A small free-standing robot arm for classrooms needs the part that everything stands on. 2,000 are needed a year.

Positions are in mm from the arm's turning axis, x to the rear, y to the right.
- Four M3 pillars carry the arm, at x -15 and 35, y ±25.
- Four M2.5 standoffs carry the computer, at x 63 and 112, y ±29.
- Narrower controller boards use further M2.5 places at x 83 and 89, y ±29.
- It stands on four M3 threaded feet, 4.7 mm across flats and 6 mm high. Their places are free.
- Everything apart from this part weighs 320 g loaded, and at worst pulls sideways with 15,500 g·mm about the middle line. The arm must not tip.
- It may take 165 x 90 mm of bench.
- Dry rooms; children carry it by the edges.

This plate has to be heavy and wide enough to stop the arm tipping, so its weight is chosen before its strength. At 148 x 80 x 4 mm in 5052 aluminium it weighs about 125 g. The total is then 445 g, and the weight bears at 15,500 / 445 = 34.8 mm from the middle line. Feet at y ±35 have their edges at 37.3 mm, so it stands. A 3 mm plate would put the weight at 37.4 mm, just past the edge.

The feet go near the corners, at x -25 and 115, outside all the other holes. M3 holes are 3.2 mm and M2.5 holes 2.9 mm.

The plate is flat with only through holes, so it is laser-cut in one step with no tooling. Corners have a 4.5 mm radius. Tumbling breaks the edges, and anodising protects the surface from handling.

CAD program (OpenSCAD, mm):

```openscad
// Base plate.

$fn = 96;

plate = 4;  // thickness
m3_hole = 3.2;
base_l = 148;
base_w = 80;
base_r = 4.5;
base_x = 45;  // its middle, behind the base axis
foot_pitch = [140, 70];
pillar_pitch = 50;
deck_x = 10;  // middle of the four pillars
pi_pitch = [58, 49];
pi_x = 87.5;
standoff_hole = 2.9;  // M2.5, medium clearance
spare_rows = [83, 89];  // spare holes in the base plate for narrow controller boards

// The four corners of a hole pattern about x, y.
function grid(pitch, x = 0, y = 0) =
    [for (i = [-1, 1], j = [-1, 1]) [x + i * pitch[0] / 2, y + j * pitch[1] / 2]];

feet = grid(foot_pitch, base_x);
pillars = grid([pillar_pitch, pillar_pitch], deck_x);
standoffs = grid([pi_pitch[1], pi_pitch[0]], pi_x);
spare_holes = [for (x = spare_rows, side = [-1, 1]) [x, side * pi_pitch[0] / 2]];

module rounded_rectangle(l, w, r) {
    offset(r = r)
        square([l - 2 * r, w - 2 * r], center = true);
}

module holes(points, d) {
    for (p = points)
        translate(p)
            circle(d = d);
}

linear_extrude(height = plate)
    difference() {
        translate([base_x, 0])
            rounded_rectangle(base_l, base_w, base_r);
        holes(concat(feet, pillars), m3_hole);
        holes(concat(standoffs, spare_holes), standoff_hole);  // Raspberry Pi pattern, M2.5
    }
```
